- Floor of a bench-top slide scanner; the whole cabinet stands on it. 200 a year, dry lab.
- Positions in mm: x right from the docking plane, y back from the front face.
- It lies in a plastic tub with inside faces at x 10.4 and 595.6, y 9.4 and 515.6; the tub hangs from it by M4 screws at x 73/533, y 135/385.
- Four feet with M8 studs: x 60/454, y 22/470.
- A microscope of up to 45 kg on four pillars, held by M8 screws: x 45/450, y 60/410.
- Three cover posts with M5 threads: (45, 489.4), (540, 489.4), (540, 55).
- Docking: 8 mm pin at (42, 150), M6 screws at (42, 95) and (42, 205), from below.
- Three amplifiers, M4 screws from above: x 555, y 74, 186, 204, 316, 334, 446.

Everything here is a hole in a flat floor, so I make a flat plate: laser-cut S235, 8 mm thick, drilled and tapped in a jig and zinc plated. It measures 583 × 504 mm, which leaves 1 mm to the tub all round.

Each pillar stands within 62 mm of a foot, so bending is slight. A quarter of 45 kg is 110 N; 110 × 62 = 6.8 N m on a strip 100 mm wide gives about 6 N/mm². Thickness comes from the threads instead: 8 mm gives the M8 feet one diameter of engagement, with no inserts.

Aluminium of equal stiffness would be 11.5 mm thick and save about 9 kg. I keep steel for its stronger threads and accept 18 kg, which at least lies at the very bottom. Feet, tub, dock and amplifier screws get threads; pillars and posts get clearance holes, since they are screwed from below. The dock pin's hole is 8.05 mm.

CAD program (build123d, mm):

```python
"""Scanner chassis."""

import math
from collections import namedtuple
from build123d import *

def tan(degrees):
    return math.tan(math.radians(degrees))


def mid(span):
    return (span[0] + span[1]) / 2


def size(span):
    return span[1] - span[0]


def both(half, centre=0):
    return (centre - half, centre + half)


def grid(pitch_x, pitch_y, *centres):
    """The four corners of a rectangle of holes, round each centre."""
    return [(x, y) for cx, cy in centres or [(0, 0)] for x in both(pitch_x / 2, cx) for y in both(pitch_y / 2, cy)]


CLEAR = {2.5: 2.9, 3: 3.4, 4: 4.5, 5: 5.5, 6: 6.6, 8: 9}  # ISO 273 medium
WALL = 4.4
DRAFT = 0.6
EDGE_R = 14
CREASE_Z = 270
Cabinet = namedtuple("Cabinet", "xs back top leans floor plinth_top")
SCANNER = Cabinet((1, 605), 525, 515, (5, 33), 27, 162)
LOADER = Cabinet((-595, -4.5), 478, 530, (34, 13), 29, 236)
BAY_X = (-462, -38)
BAY_FRONT = -24
BAY_R = 10
BAY_DEPTH = 66
PLINTH_Z = 15
PLINTH_WALL = 4
PLINTH_GAP = 0.6
CHASSIS_Z = PLINTH_Z + PLINTH_WALL
DOOR_AXIS = (BAY_X[1] - BAY_R, BAY_FRONT + BAY_R)
HINGE_NOSE = 3.6
HINGE_REBATE = 3.1
POST, PANEL_T, COVER_SPACER, COVER_SCREW_DROP = 15, 1.5, 20, 36


def lip_y(cabinet):
    """The inside of a cover's rear lip."""
    return cabinet.back - WALL - (cabinet.top - COVER_SCREW_DROP - CREASE_Z) * tan(DRAFT)


def panel_y(cabinet):
    return lip_y(cabinet) - COVER_SPACER


def rear_posts(cabinet, xs):
    return [(x, panel_y(cabinet) - PANEL_T - POST / 2) for x in xs]


HINGE_POST = (DOOR_AXIS[0] + HINGE_NOSE - HINGE_REBATE + POST / 2, 50)
REAR_POSTS = {SCANNER: rear_posts(SCANNER, (45, 540)), LOADER: rear_posts(LOADER, (-490, -55))}
POSTS = {SCANNER: [*REAR_POSTS[SCANNER], (540, 55)], LOADER: [*REAR_POSTS[LOADER], (-525, 55), HINGE_POST]}
FEET = {SCANNER: grid(394, 448, (257, 246)), LOADER: grid(470, 360, (-325, 225))}
PLINTH_SCREWS = {SCANNER: grid(460, 250, (303, 260)), LOADER: grid(460, 190, (-330, 215))}
DOCK_Y = 150
DOCK_SCREWS, DOCK_PINS, DOCK_PIN_D = grid(84, 110), [(-42, 0), (42, 0)], 8
LINE_Y = 235
OPTIC = (210, LINE_Y)
PILLARS = grid(405, 350, (37.5, 0))
AMPLIFIER_PITCH = 112
AMPLIFIERS = [(555, y) for y in (260, 390, 130)]
CUT = Mode.SUBTRACT


def patch(xs, ys, radius=0, mode=Mode.ADD):
    """A rectangle between two spans, in the open sketch."""
    with Locations((mid(xs), mid(ys))):
        if radius:
            RectangleRounded(size(xs), size(ys), radius, mode=mode)
        else:
            Rectangle(size(xs), size(ys), mode=mode)


def discs(points, diameter, mode=CUT):
    """Round holes in the open sketch."""
    with Locations(*points):
        Circle(diameter / 2, mode=mode)


def plinth_plan(cabinet, inset):
    """The plinth's outline at its foot; at its rim it just clears the cover."""
    near = WALL + PLINTH_GAP + inset + (2 * cabinet.plinth_top - CREASE_Z - PLINTH_Z) * tan(DRAFT)
    with BuildSketch() as plan:
        patch((cabinet.xs[0] + near, cabinet.xs[1] - near), (near, cabinet.back - near), EDGE_R - WALL + 1 - inset)
        if cabinet is LOADER:
            near = WALL + 2 * PLINTH_GAP + inset
            patch((BAY_X[0] + near, BAY_X[1] - near), (BAY_FRONT + near, BAY_DEPTH), BAY_R - inset)
    return plan.sketch


def docked(cabinet, points):
    """Those of the dock plate's holes that lie under this cabinet."""
    return [(x, DOCK_Y + y) for x, y in points if (x > 0) == (cabinet is SCANNER)]


PILLAR_AT = [(OPTIC[0] + x, OPTIC[1] + y) for x, y in PILLARS]
AMPLIFIER_SCREWS = [(x, y) for x, at in AMPLIFIERS for y in both(AMPLIFIER_PITCH / 2, at)]


def floor_plan(cabinet):
    """A cabinet's floor plate, with the holes that both have."""
    with BuildSketch() as plan:
        add(plinth_plan(cabinet, PLINTH_WALL + 1))
        discs(FEET[cabinet], 8)
        discs(POSTS[cabinet], CLEAR[5])
        discs(PLINTH_SCREWS[cabinet], 4)
        discs(docked(cabinet, DOCK_SCREWS), 6 if cabinet is SCANNER else CLEAR[6])
        discs(docked(cabinet, DOCK_PINS), DOCK_PIN_D + 0.05)
    return plan.sketch


with BuildPart() as plate:
    with BuildSketch():
        add(floor_plan(SCANNER))
        discs(PILLAR_AT, CLEAR[8])
        discs(AMPLIFIER_SCREWS, 4)
    extrude(amount=SCANNER.floor - CHASSIS_Z)

result = plate.part
```
